Where each arm of a freight drone leaves the hub, a thin plastic housing closes round it, and this piece fills the gap so that drizzle and dust stay out and the housing does not rub on the arm. Measured from the hub's centre, the arm here is a constant box 60 mm wide and 44 mm high with 14 mm corners and sides drafted 1.5°; farther out it tapers to a 40 mm round, the end from which the piece must go on. The housing is split level with the arm's axis, its opening leaves 2.5 mm all round the arm, and its leaning 2.4 mm wall lies between 195.5 and 200 mm from the centre; 1,800 are needed a year, for use from -10 to 40 °C.

The piece has to seal against the arm and a leaning wall, outdoors, so it is a rubber moulding in EPDM, which stands weather well.

The bore copies the arm's 60 x 44 mm box but is 0.5 mm smaller all round, 59 x 43 mm, so the ring grips the arm. It is a closed ring: the arm's outer end is only 40 mm round, so the ring slides on from there and needs no joint that could leak.

Round the outside runs a groove whose floor lies 3 mm outside the bore and is moulded to the opening's size. The groove is 5 mm wide, from 195.5 to 200.5 mm, although the wall is only 2.4 mm thick. The wall leans, and this width takes it in at every height.

A lip 3.5 mm wide on each side rises another 2.5 mm and covers the edge of the opening from inside and outside. The two halves of the housing close into the groove from above and below, so nothing else has to hold the ring.

The smaller bore is what makes the ring seal. With a bore of just the arm's size and a groove floor of just the opening's, nothing squeezes the rubber, and a small error in arm, ring or housing leaves a gap. As it is, 3 mm of rubber stands in the 2.5 mm gap and presses on both arm and housing; a soft grade, about 40 Shore A, lets the thin housing close on it.

The model, in build123d:

```python
"""Root collar."""

import math
from build123d import *

ROOT_W, ROOT_H, ROOT_CORNER = 60, 44, 14
ROOT_DRAFT = 1.5
TUBE_D = 40
COLLAR_X, COLLAR_GROOVE = (192, 204), (195.5, 200.5)
COLLAR_LIP, COLLAR_SEAT = 5, 2.5
COLLAR_SQUEEZE = 0.5  # the bore is this much smaller than the arm all round; EPDM of about 40 Shore A


def polar(r, angle):
    return r * math.cos(math.radians(angle)), r * math.sin(math.radians(angle))


def root_section(x, blend=0, inset=0):
    """The root across x: a box with drafted sides at blend 0, the round at 1."""
    half, high, corner, lean = ROOT_W / 2 - inset, ROOT_H / 2 - inset, ROOT_CORNER - inset, math.radians(ROOT_DRAFT)
    centre = (half - (high - corner) * math.tan(lean) - corner / math.cos(lean), high - corner)
    arc = [(centre[0] + u, centre[1] + v) for u, v in (polar(corner, a) for a in (ROOT_DRAFT, 45, 90))]
    box = [(half, 0), ((half + arc[0][0]) / 2, arc[0][1] / 2), *arc, (0, high)]
    round_ = [polar(TUBE_D / 2 - inset, a) for a in (0, 12, 24, 42, 60, 90)]
    quarter = [(a + (c - a) * blend, b + (d - b) * blend) for (a, b), (c, d) in zip(box, round_)]
    upper = quarter + [(-y, z) for y, z in quarter[-2::-1]]
    points = [Vector(x, y, z) for y, z in upper + [(y, -z) for y, z in upper[-2::-1]]]
    edges = []
    for a, b, c in zip(points[::2], points[1::2], points[2::2]):
        straight = (b - a).cross(c - b).length < 1e-6
        edges.append(Edge.make_line(a, c) if straight else Edge.make_three_point_arc(a, b, c))
    return Face(Wire(edges))


with BuildPart() as part:
    extrude(root_section(COLLAR_X[0], inset=-COLLAR_SEAT), COLLAR_X[1] - COLLAR_X[0], dir=(1, 0, 0))
    for start, end in ((COLLAR_X[0], COLLAR_GROOVE[0]), (COLLAR_GROOVE[1], COLLAR_X[1])):
        extrude(root_section(start, inset=-COLLAR_LIP), end - start, dir=(1, 0, 0))
    extrude(root_section(COLLAR_X[0], inset=COLLAR_SQUEEZE), COLLAR_X[1] - COLLAR_X[0], dir=(1, 0, 0), mode=Mode.SUBTRACT)

result = part.part
```
